The rear wheels of a rental street sweeper have dark plastic hub caps. Each cap is to carry an orange ring, so that people notice the wheels from the side.

- The cap offers a flat, ring-shaped land from 124 to 144 mm in diameter, square to the wheel's axis. The ring sits on it, concentric.
- It may stand at most 4 mm proud.
- It carries no load, but is scuffed by kerbs and washed often. The colour must survive scratches.
- No screw or clip may go through the cap.
- Needed: 600 a year.

Paint would show the first scratch, so the ring is to be moulded in orange ABS, coloured right through. But the sweeper works outdoors, and bare ABS fades and turns brittle in the sun. Before the ring is made, the material must change to orange ASA, which holds its colour far longer and shrinks about as much, so that the mould stays the same. At 600 a year a small, simple mould is justified, and the ring needs no finishing.

It measures 128 mm inside and 138 mm outside. That leaves 2 mm of the land free inside and 3 mm outside, so small errors in placing don't show. Its flat back, 5 mm wide all round, is the face for the adhesive.

It is 2.5 mm high. Both walls lean by 0.15 mm over that height, about 3°, so that it leaves the mould, and 0.8 mm chamfers on the outer face let a kerb slide off.

The part in OpenSCAD (millimetres):

```openscad
// Hub ring.

$fn = 360;

CAP_D = 140;

function toward(p, q, d) = p + d * (q - p) / norm(q - p);

// The section of a turned piece through points [diameter, z] or [diameter, z, chamfer], to revolve about z.
module half_section(points) {
    n = len(points);
    flat = [for (p = points) [p[0] / 2, p[1]]];
    polygon([
        for (k = [0 : n - 1])
            each len(points[k]) > 2
                ? [for (q = [flat[(k + n - 1) % n], flat[(k + 1) % n]]) toward(flat[k], q, points[k][2])]
                : [flat[k]]
    ]);
}

module hub_ring() {
    rotate_extrude()
        half_section([
            [CAP_D - 12, 0],
            [CAP_D - 2, 0],
            [CAP_D - 2.3, 2.5, 0.8],
            [CAP_D - 11.7, 2.5, 0.8]
        ]);
}

hub_ring();
```
